An exhaust rain flap swings on an arm made of two mirrored plates, welded face to face on the middle plane. Design the far plate. Datum: the pivot axis on that plane.

- Lid: 42 g, centre 47.5 mm in front; its flat top, 55 mm across, is 13.5 mm below the pivot. It is spot welded to the arm.
- Bush: 12.08 mm outside, pressed into both plates. Its middle collar, 15.5 mm across and 2.7 mm long, is shut in between them.
- The arm must balance the lid so that lift starts at 0.3 N or less at the lid's centre, and the flap still falls shut from 78 degrees against 2.1 N·mm of friction.
- At 78 degrees the arm stops on an upright face 18.6 mm in front of the pivot, which starts 21 mm below it and runs down.
- Cheeks stand 11.5 mm either side, from 15.5 mm in front of the pivot rearwards.
- Reach behind the pivot: 67.5 mm at most.
- A 50 N sideways knock on the lid's rim, 80 mm in front.
- 50,000 a year, hot (the lid reaches 400 °C) and outdoors.

One stamping does four jobs: it holds the lid, seats the bush, balances the lid and stops the swing. It is 1 mm S355 strip, made in a progressive die.

- Balance: a broad tail reaches 67 mm behind the pivot. Each plate weighs about 40 g with its centre 10.5 mm behind. Against the lid, the pair leaves 11.2 N·mm; with 2.1 N·mm of friction on top, lift starts at 0.28 N. At 78 degrees, 5.6 N·mm still closes the flap.
- Boss: pressed out 1.5 mm with 45 degree walls, 18 mm across at its top. The two bosses enclose 3 mm for the 2.7 mm collar, so the plates still close flat. The 12 mm hole grips the bush by 0.08 mm.
- Foot: 23 mm long, bent outward onto the lid's flat ahead of the cheeks, with room for two weld spots 10 mm apart.
- Heel: the lower edge is cut on a line 18.6 mm from the pivot, so it lands flat on the stop.

The knock puts about 165 MPa of bending into the neck of the welded pair, against 355 cold and about 200 at the lid's 400 °C.

The part in OpenSCAD (millimetres):

```openscad
// Far arm. Half of the arm: a foot on the lid, a boss at the pivot and a tail as counterweight.
//
// The origin is on the middle plane, 47.5 mm in front of the pivot axis and 52.5 mm below it; x runs rearwards and z up.

$fn = 96;
eps = 0.01;

PIPE_D = 50; // standard 50 mm exhaust tube, outside
BAND_R = PIPE_D / 2 + 0.4; // inside radius of the clamp band round the pipe, before it is tightened
BAND_T = 2;
BAND_OUT = BAND_R + BAND_T;
LID_TOP = 39;
BRACKET_T = 1.5;
CHEEK_W = 31;
CHEEK_H = 68;
PIVOT_X = 47.5;
PIVOT_Z = CHEEK_H - CHEEK_W / 2;
BOSS_D = 18; // the small radii that the embossing tool leaves are not drawn
BOSS_H = 1.5;
BOSS_HOLE = 12;
ARM_T = 1;
ARM_BEND_R = 1.5;
ROOT = ARM_BEND_R + ARM_T; // the foot's bend ends this far from the lid and from the middle
FOOT_X0 = -12;
FOOT_X1 = 11;
FOOT_W = 14.5;
FOOT_SWEEP = 7.5;
SPOTS = [[-11, 9], [-1, 9]]; // the dents that the welding electrode leaves in each foot
SPOT_D = 4.5;
SPOT_DENT = 0.1;
TAIL_Z0 = 33;
TAIL_Z1 = 84;
OPEN = 78; // this far above level the heel lies flat on the stop
HEEL_X = 74;

// Height of the arm's lower edge between the cheeks.
function heel(x) =
    PIVOT_Z - (PIVOT_X - BAND_OUT - BRACKET_T) / sin(OPEN) - (x - PIVOT_X) / tan(OPEN);

// Corners as [x, y, radius].
ARM_UNDERSIDE = [
    [FOOT_X1, LID_TOP + ROOT, 0],
    [FOOT_X1 + 2.5, 44, 6],
    [22, 46.5, 12],
    [30.5, 42.5, 8],
    [37, heel(37), 4],
    [HEEL_X, heel(HEEL_X), 1],
    [HEEL_X + 1, TAIL_Z0, 2]
];
ARM_TAIL = [[114.5, TAIL_Z0, 3], [109, TAIL_Z1, 1.5]];
ARM_NOSE = [[51, TAIL_Z1, 3], [-4.5, 57.5, 3], [FOOT_X0, LID_TOP + ROOT, 0]];
FOOT = [
    [FOOT_X0, ROOT, 0],
    [FOOT_X0 - FOOT_SWEEP, FOOT_W, 1],
    [FOOT_X1 - FOOT_SWEEP, FOOT_W, 1],
    [FOOT_X1, ROOT, 0]
];

function unit(v) = v / norm(v);

// Points of an arc that begins at the angle start and turns by sweep.
function arc(centre, r, start, sweep) =
    let (n = max(1, ceil($fn * abs(sweep) / 360)))
    [for (i = [0:n]) centre + r * [cos(start + sweep * i / n), sin(start + sweep * i / n)]];

// Points that round the corner p between its neighbours a and b.
function fillet(a, p, b, r) =
    r == 0 ? [p] :
    let (
        u = unit(a - p),
        v = unit(b - p),
        half = acos(u * v) / 2,
        centre = p + unit(u + v) * r / sin(half),
        from = p + u * r / tan(half) - centre
    )
    arc(centre, r, atan2(from.y, from.x), sign(cross(v, u)) * (180 - 2 * half));

// A polygon with its corners rounded.
module rounded(corners) {
    n = len(corners);
    points = [for (c = corners) [c.x, c.y]];
    polygon([
        for (i = [0:n - 1])
            each fillet(points[(i + n - 1) % n], points[i], points[(i + 1) % n], corners[i].z)
    ]);
}

// The boss as a solid cone that stands on the given y, its flank carried on by eps below that.
module boss(y) {
    slope = 1; // the radius shrinks by BOSS_H over the height BOSS_H
    translate([PIVOT_X, y - eps, PIVOT_Z])
        rotate([-90, 0, 0])
            cylinder(h = BOSS_H + eps, r1 = BOSS_D / 2 + BOSS_H + slope * eps, r2 = BOSS_D / 2);
}

module web() {
    translate([0, ARM_T, 0])
        rotate([90, 0, 0])
            linear_extrude(ARM_T)
                rounded(concat(ARM_UNDERSIDE, ARM_TAIL, ARM_NOSE));
}

BEND_Z = LID_TOP + ROOT;

module bend() {
    translate([FOOT_X0, 0, 0])
        rotate([90, 0, 90])
            linear_extrude(FOOT_X1 - FOOT_X0)
                polygon(concat(
                    arc([ROOT, BEND_Z], ROOT, 180, 90),
                    arc([ROOT, BEND_Z], ARM_BEND_R, 270, -90)
                ));
}

module foot() {
    translate([0, 0, LID_TOP])
        linear_extrude(ARM_T)
            rounded(FOOT);
}

module dents() {
    for (spot = SPOTS)
        translate([spot.x, spot.y, LID_TOP + ARM_T - SPOT_DENT])
            cylinder(h = SPOT_DENT + eps, d = SPOT_D);
}

module pivot_hole() {
    translate([PIVOT_X, 0, PIVOT_Z])
        rotate([90, 0, 0])
            cylinder(h = 4 * (ARM_T + BOSS_H), d = BOSS_HOLE, center = true);
}

module arm() {
    difference() {
        union() {
            web();
            bend();
            foot();
            boss(ARM_T);
        }
        dents();
        boss(0);
        pivot_hole();
    }
}

arm();
```
